Close the open underside of a robot's cast foot, so that the wires inside are protected during handling and from dust off the pedestal. It comes off when the base wiring is serviced.

All sizes in mm, from the foot's mounting face, z up:

- The foot has a round recess, 155 across and 3.5 deep, with an opening of about 136 in its floor.
- Four M3 threads, 7 deep, in the recess floor, on a 145 circle at 0°, 90°, 180° and 270°.
- The foot stands on a flat steel pedestal at z 0. Nothing may touch that, or the arm would rock.

It carries no load beyond a hand's push. The yearly number is 600.

A plain disc does this. It is cut by laser from 5052 sheet, which doesn't rust and needs no paint where nobody sees it.

The disc is 154 mm across, 0.5 mm free all round in its recess, and rests on the recess floor. At 3 mm thick it ends 0.5 mm above the pedestal, so the foot alone stands on the steel.

The screw heads must not stand out either, so the four holes are countersunk for M3 and the heads lie 0.3 mm under the face. The countersink goes 2 mm deep and leaves 1 mm of sheet under the head. In a 2 mm sheet it would leave only a sharp edge there.

CAD program (build123d, mm):

```python
"""Base cover. Here z 0 is its lower face, which lies 0.5 above the foot's mounting face."""

import math
from functools import cache
from build123d import *

SHOULDER_HEIGHT = 180  # mounting face to J2
GAP = 1  # between a housing's mouth and the link that its output carries
CLAMP = 0.2  # retainer and clamp disc stand so far off their seats; their screws draw them down on an output bearing of any width within its tolerance
EDGE = 0.3  # broken edge
CLEAR = {2: 2.4, 2.5: 2.9, 3: 3.4, 4: 4.5, 5: 5.5, 6: 6.6, 8: 9}
SUNK_HEAD = 2.24  # ISO 10642 head, in diameters
SINK = 0.3  # a countersunk head lies this far under the face


class Sizes:
    """A group of named sizes."""

    def __init__(self, **sizes):
        self.__dict__.update(sizes)


SEAM_L = Sizes(name="Large", od=144, fit=132, depth=13, ring=7.5, screw=5, length=12, count=16)
RATIO = 100
EFFICIENCY = 0.8  # of a gear under load
AIR = 0.3  # running room between neighbours along the axis
READER = Sizes(deep=8, wide=15, high=4.5, nose=(1.5, 6), holes=10, screw=2, length=4, gap=0.3, angles=(90, 255))  # set with a feeler gauge
RING = Sizes(track=2, hub=3, wall=3, lip=0.6, screw=2, length=3, screw_z=-3.3)  # encoder rings: each lies with its lip on the end of its shaft
ENCODER_PLATE = 1.5  # of steel: it screens the two rings from each other
STOREY = 5  # for the motor's encoder, under that plate
WAVE = Sizes(fitted=1.5, drawn=1.8, free=2.5, play=0.4, modulus=206000)
TUBE = Sizes(press=0.03, boss=3.5, wall=1.5, taper=0.2, b=4)  # cable tube: its seat in the nut ring, its lead-ins, its bearing's width
BOARD = 1.6
CABLE_PLATE = 1
CAP = Sizes(draft=1, boss=4.4, sink=2.7, screw=6, play=0.15, ramp=(50, 30))  # its bead laps over the housing; the lap runs out between these angles from the side port
PLUG_HEIGHT = 2.6
XT60 = Sizes(land="XT60", pitch=7.2, depth=7.5, out=12, high=4.2)
MR30 = Sizes(land="MR30", pitch=3.5, depth=9, out=8, high=PLUG_HEIGHT)
TRUNK = Sizes(plug=XT60, wires=2, wire=3.4, amps=30, poles=("black", "red"))  # from the base to the elbow: 4 mm2


class Drive(Sizes):
    """One size of joint. z runs from the housing's mouth, where the output is, to the cap.

    Torques in N m. The gear is the high-torque series: rated for its full life at 2000 rpm, the highest average that it allows, and repeated peak.
    The joint gives for good what both motor and gear bear; limit is the peak that the drive board lets through.
    Currents at peak: the motor's amps, and onward what the board passes to the joints beyond. harness: the bus in its hollow shaft.
    The motor shaft steps down from its bearings (d) to the seal's land and the wave generator's nose, and to the tail that carries brake and encoder."""

    def __init__(self, **sizes):
        super().__init__(**sizes)
        self.gear.boss_t = round(0.084 * self.gear.pd, 1)
        self.rated = min(self.gear.average, int(self.motor.torque * RATIO * EFFICIENCY))
        self.peak = min(self.limit, self.gear.peak, int(self.motor.peak * RATIO * EFFICIENCY))
        self.motor.head = (self.motor.length - self.motor.stack) / 2
        self.z_heads = AIR + self.retainer.screw
        self.z_face = self.bearing.z + self.retainer.recess
        self.z_ledge = self.bearing.z + self.bearing.b
        self.z_split = self.z_ledge - self.disc.spigot
        self.z_cup = self.z_ledge + self.disc.t
        self.z_nut = self.z_cup + self.gear.boss_t
        self.z_floor = self.z_nut + self.nut - self.gear.out_length
        self.z_spline = self.z_cup + self.gear.cup
        self.z_web = self.z_spline + self.gear.w
        self.z_seal = self.z_web + 2
        self.z_front = self.z_seal + self.shaft.seal[1] + AIR
        self.z_stack = self.z_web + self.web + 1 + self.motor.head
        self.z_hub = self.z_stack + self.motor.stack + 1.5
        self.z_rear = self.z_stack + self.motor.stack + self.motor.head + 1
        self.z_seat = self.z_rear - 3
        self.z_brake = self.z_rear + self.rear.t
        self.z_back = self.z_brake - WAVE.fitted - self.shaft.b
        self.z_coil = self.z_brake + self.brake.length
        self.z_plate = self.z_coil + STOREY
        self.z_reader = self.z_plate + ENCODER_PLATE
        self.z_board = self.z_reader + self.posts.middle
        self.z_ring = self.z_plate - AIR
        self.z_absolute = self.z_reader + READER.high
        self.z_tail = self.z_ring - RING.lip
        self.z_cable_plate = self.z_board + BOARD + self.posts.upper
        self.z_top = self.mouth + self.top
        self.z_rim = self.mouth + self.rim
        self.z_window = self.z_seat + self.window / 2 + self.window_lift
        self.z_groove = self.z_spline - self.shaft.clip - 0.1
        self.z_shaft = self.z_groove - self.shaft.clip - 0.5
        self.z_tube = self.z_nut + 1.5
        self.z_boss = self.z_nut + self.nut + TUBE.boss
        self.z_tube_top = self.z_absolute - RING.lip
        self.board.flat = self.brake.od / 2 + 0.5
        self.posts.top = round(self.z_top - CAP.boss - self.z_cable_plate - CABLE_PLATE)
        self.solid_flange = self.flange_web == GAP + self.seam.depth


LARGE = Drive(
    name="Large", seam=SEAM_L, mouth=84, top=92, rim=55, skirt=141, room=136, web=11.5, nut=8, flange_web=14, window=20, window_lift=5,
    bearing=Sizes(d=80, od=120, b=16, pitch=100, roller=6, z=7, kn=42.1, grams=(402.4, 297.6)),
    retainer=Sizes(pcd=130, count=12, screw=4, length=12, recess=3, land=90, seal=(102, 5)),
    disc=Sizes(t=3.2, spigot=5.5, gap=CLAMP),
    gear=Sizes(size=32, od=110, w=14, pcd=100, count=16, screw=5, length=25, pd=81.28, cup=23.8, boss=52, bore=26, out_pcd=40, out_count=8,
               out_screw=8, out_length=30, rated=178, average=281, peak=433, grams=(445, 178, 230)),
    motor=Sizes(od=115, stack=25, length=38, gap_d=87, bore=72, rim=2.8, slots=24, poles=28, wire=2.6, watts=750, rpm=2000, torque=3.58, peak=4.5, amps=18,
                grams=(548.6, 370, 367)),
    dowel=Sizes(d=5, length=20, pcd=44), wave=Sizes(wide=3, t=0.7, waves=4),
    shaft=Sizes(d=40, od=52, b=7, land=38, nose=37, tail=37, flat=1, bore=30, collar=43, press=0.06, seal=(48, 4), clip=1.75, groove=35, grams=(18.6, 13.3)),
    rear=Sizes(t=7, pcd=126, screw=4, length=20, notch=34),
    brake=Sizes(od=96, length=16, pcd=86, screw=4, bolt=22, torque=4, grams=(560, 60)),
    tube=Sizes(od=25, bore=22, seal=(32, 4), bearing=32, grams=(4, 3)), rings=(51, 51),
    posts=Sizes(pcd=116, screw=3, flats=5.5, middle=7, upper=7), board=Sizes(od=128, hole=28, power=(TRUNK, 39, -5.5), motor=(MR30, 11.5), bus=-19.5, heat=24),
    cap=Sizes(wall=2.5, step=2, bead=1.6, lap=3, round=5), harness=TRUNK, speed=120, limit=330, onward=20)
BASE = Sizes(od=190, foot=14, height=SHOULDER_HEIGHT - LARGE.mouth - GAP, neck=72, pcd=170, bolt=8, pocket=16, dowel=8, dowel_pcd=176, dowel_depth=8,
             cover=154, cover_t=3, cover_pcd=145, cover_screw=3, cover_tap=7, pad=42, pad_face=89.5, socket_z=32, socket=25, socket_pitch=1.5, socket_tail=12)
UP = (Align.CENTER, Align.CENTER, Align.MIN)
DOWN = (Align.CENTER, Align.CENTER, Align.MAX)


def polar(r, angle):
    return r * math.cos(math.radians(angle)), r * math.sin(math.radians(angle))


def circle_of(pcd, count, start=0):
    """Centres of a bolt circle."""
    return [polar(pcd / 2, start + 360 * k / count) for k in range(count)]


def on_face(z, points, down=False):
    """Places for holes or screws in a face at height z that looks up, or down."""
    return [Location((x, y, z), (180 if down else 0, 0, 0)) for x, y in points]


def drilled(d, depth):
    Cylinder(d / 2, depth, align=DOWN, mode=Mode.SUBTRACT)


def countersunk(m, depth):
    """A clearance hole whose countersink takes an ISO 10642 head."""
    rim = SUNK_HEAD * m / 2 + SINK + EDGE
    drilled(CLEAR[m], depth)
    with Locations((0, 0, EDGE)):
        Cone(CLEAR[m] / 2, rim, rim - CLEAR[m] / 2, align=DOWN, mode=Mode.SUBTRACT)


BASE_COVER_SCREWS = circle_of(BASE.cover_pcd, 4)


@cache
def make_base_cover():
    with BuildPart() as cover:
        Cylinder(BASE.cover / 2, BASE.cover_t, align=UP)
        with Locations(*on_face(0, BASE_COVER_SCREWS, down=True)):
            countersunk(BASE.cover_screw, BASE.cover_t)
    return cover.part


result = make_base_cover()
```
